Peeled cover films from two lanes slide rearward over an aluminium ledge and into a pair of toothed rollers. Between ledge and rollers is a gap into which a loose film end can dive. Please design a part that bridges it for both lanes.

Take the rollers' common axis as datum. They are 13.9 mm across their teeth. The ledge's flat top lies 4 mm above the axis and ends 8 mm ahead of it; it is flat for at least 12 mm forward from there. The side covers stand 19 mm apart.

The films are 5.4 mm wide, centred 5.25 mm to each side of the feeder's middle, and run at up to 98 mm/s with a pull of up to 2.5 N. Anything used to fix the part must stay out of their way. It should outlast the aluminium under constant rubbing. 20,000 a year are needed.

A flat strip is enough, because the ledge already lies at the right height. It is 0.5 mm stainless steel, 11.5 mm long and 18.5 mm wide, so one piece serves both lanes and clears each cover by 0.25 mm.

Its rear edge stands 1.5 mm beyond the ledge, 6.5 mm ahead of the rollers' axis. The lower corner is then 7.6 mm from that axis and the teeth reach 6.95 mm, so the remaining gap is about 0.7 mm. Without the plate it would be about 2 mm.

The films leave 5.1 mm free between them. Two M2 screws, 4.5 mm apart on the middle line, fit there: their 4 mm heads keep 0.55 mm from each film. 

Stainless 304 resists the rubbing film better than the aluminium ledge and needs no coating that could wear through. Outline and holes are punched in one stroke of a compound die, and tumbling removes the burrs that would scratch film.

CAD program (CadQuery, mm):

```python
"""Film plate. Leads both films onto the nip rollers; its origin is under its front screw."""

import cadquery as cq

CLEAR = {1.6: 1.7, 2: 2.2, 2.5: 2.7, 3: 3.4}  # ISO 273 clearance holes
LANE = 5.25  # half the lane pitch
TAPE_W = 8

FILM_SEAT, FILM_PLATE_X, FILM_PLATE_HALF, FILM_PLATE_T = 94.8, (283, 294.5), LANE + TAPE_W / 2, 0.5
FILM_SCREWS = [(x, FILM_SEAT) for x in (286, 290.5)]  # between the two films

x0, x1 = (x - FILM_SCREWS[0][0] for x in FILM_PLATE_X)

sheet = (
    cq.Workplane("XY")
    .moveTo((x0 + x1) / 2, 0)
    .rect(x1 - x0, 2 * FILM_PLATE_HALF)
    .extrude(FILM_PLATE_T)
    .edges("|Z")
    .fillet(0.5)
    .faces(">Z")
    .workplane(origin=(0, 0, 0))
    .pushPoints([(x - FILM_SCREWS[0][0], y - FILM_SCREWS[0][1]) for x, y in FILM_SCREWS])
    .hole(CLEAR[2])
)

result = sheet
```
